This sliding part locks the lid of a robotic mower and has to click shut when the lid is dropped. Lengths run from the edge of the shell's sill into the lid, and heights from the underside of two rails on which it slides: the sill's underside lies about 7 mm below the rails. A finger knob above moves it back by 4.5 mm; the knob's two stems end 0.2 mm below the rails, 7 and 16 mm from the edge, and take 2.9 mm screws from below. A spring 5 mm across pushes it toward the sill with 2 to 3 N, from a lid fork 39.4 mm from the edge with a 3.2 mm slot. Someone may lift the mower by its lid, which loads the catch with 60 N. It works outdoors, unlubricated; 20,000 a year.

Sliding dry on plastic rails, outdoors, points to acetal, and moulding forms catch, body and spring guide in one piece.

The catch reaches about 2.8 mm under the sill, so the 4.5 mm stroke frees it with 1.7 mm to spare. Its upper face is flat, so a pull on the lid can't cam it open. Below, a ramp about 39° from the vertical pushes the bolt back when the lid drops. At its root the catch is 10 mm wide and 5.5 mm high; 60 N at 2.4 mm bends it with about 3 MPa.

The body is 12 mm wide and hollow from below, with 2 mm sides and a 2.5 mm top. Two 3.3 mm holes in the top take the screws into the knob's stems.

A 2.8 mm peg carries the spring. It runs through the fork's slot, so it keeps the spring from buckling and steadies the bolt's far end.

The part in build123d (millimetres):

```python
"""Latch bolt. x runs into the lid, with the sill's edge at x = 16.6; z runs up, with the rails' underside at RAIL_Z."""

from math import cos, radians, tan
from build123d import *

THIN = 2.5
RIB = 2.0
DRAFT = 1.0
LEAST_DRAFT = 0.6
SMALL_CLEAR = 3.3
LATCH_STEMS = [(23.5, 0), (32.5, 0)]
RAIL_Z = 259.5
LATCH_RIB_X = 56
BOLT_X, BOLT_W, BOLT_Z, BOLT_TOP, CATCH_X, CATCH_Z = (17.6, 38), 12, 246.5, RAIL_Z - 0.2, 13.8, 252
LATCH_SPRING = (5, 0.45, LATCH_RIB_X - BOLT_X[1])  # outside, wire, fitted length


def slope(height, angle=DRAFT):
    return abs(height) * tan(radians(angle))


def oblong(x0, x1, y0, y1, r=0):
    return [(x0, y0, r), (x1, y0, r), (x1, y1, r), (x0, y1, r)]


def outline(corners, z=0, grow=0, plane=Plane.XY):
    """A sketch through corners (x, y, radius), z above its plane and grown all round by grow."""
    points = [Vector(c[0], c[1], z) for c in corners]
    hand = 1 if sum(a.cross(b).Z for a, b in zip(points, points[1:] + points[:1])) > 0 else -1
    bends = []
    for k, corner in enumerate(corners):
        into, out = (points[k] - points[k - 1]).normalized(), (points[(k + 1) % len(points)] - points[k]).normalized()
        tip = points[k] + (into + out).cross(Vector(0, 0, hand)) * (grow / (1 + into.dot(out)))
        if len(corner) < 3 or not corner[2]:
            bends.append([tip])
            continue
        r = max(corner[2] + (grow if into.cross(out).Z * hand > 0 else -grow), 0.4)
        half = radians(into.get_angle(out)) / 2
        bends.append([tip - into * r * tan(half), tip + (out - into).normalized() * (r / cos(half) - r), tip + out * r * tan(half)])
    edges = []
    for bend, after in zip(bends, bends[1:] + bends[:1]):
        if len(bend) > 1:
            edges.append(Edge.make_three_point_arc(*bend))
        edges.append(Edge.make_line(bend[-1], after[0]))
    return Face(Wire(edges)).transform_shape(plane.reverse_transform)


def walls(corners, z0, z1, grow=0, draft=DRAFT, plane=Plane.XY):
    """The two sketches of a drafted prism: at its size at z0, and narrowing toward z1."""
    return [outline(corners, z0, grow, plane), outline(corners, z1, grow - slope(z1 - z0, draft), plane)]


def side_view(points, y=0):
    """A sketch from (x, z) or (x, z, corner radius), at y."""
    return outline(points, -y, plane=Plane.XZ)


class Peg(BasePartObject):
    """A round boss or core pin along z: d across at z0, narrowing toward z1."""

    def __init__(self, d, z0, z1, draft=LEAST_DRAFT, mode=Mode.ADD):
        base = Plane((0, 0, z0), x_dir=(1, 0, 0), z_dir=(0, 0, z1 - z0))
        height = abs(z1 - z0)
        solid = Solid.make_cone(d / 2, d / 2 - slope(height, draft), height, base) if draft else Solid.make_cylinder(d / 2, height, base)
        super().__init__(solid, mode=mode)


class Web(BasePartObject):
    """A drafted rib or pad on the plan x0..x1, y0..y1 at z0, narrowing toward z1."""

    def __init__(self, x0, x1, y0, y1, z0, z1, r=0, draft=LEAST_DRAFT, mode=Mode.ADD):
        ends = walls(oblong(x0, x1, y0, y1, r), z0, z1, draft=draft)
        super().__init__(Solid.make_loft([f.outer_wire() for f in ends], ruled=True), mode=mode)


with BuildPart() as bolt:
    for end in (BOLT_TOP, BOLT_Z):
        Web(*BOLT_X, -BOLT_W / 2, BOLT_W / 2, CATCH_Z, end)
    # the catch, with a ramp below so that the lid clicks shut
    extrude(side_view([(BOLT_X[0] + 1, BOLT_Z), (BOLT_X[0] + 1, CATCH_Z), (CATCH_X, CATCH_Z), (CATCH_X, CATCH_Z - 0.8), (BOLT_X[0], BOLT_Z)]), BOLT_W / 2 - 1, both=True)
    with Locations(Location((BOLT_X[1] - 1, 0, CATCH_Z), (0, 90, 0))):
        Peg(2.8, 0, LATCH_SPRING[2] + 3.5, draft=0)
    Web(BOLT_X[0] + RIB, BOLT_X[1] - RIB, RIB - BOLT_W / 2, BOLT_W / 2 - RIB, BOLT_Z, BOLT_TOP - THIN, r=1, mode=Mode.SUBTRACT)
    with Locations(*((x, y, BOLT_TOP) for x, y in LATCH_STEMS)):
        Hole(SMALL_CLEAR / 2, THIN + 1)

result = bolt.part
```
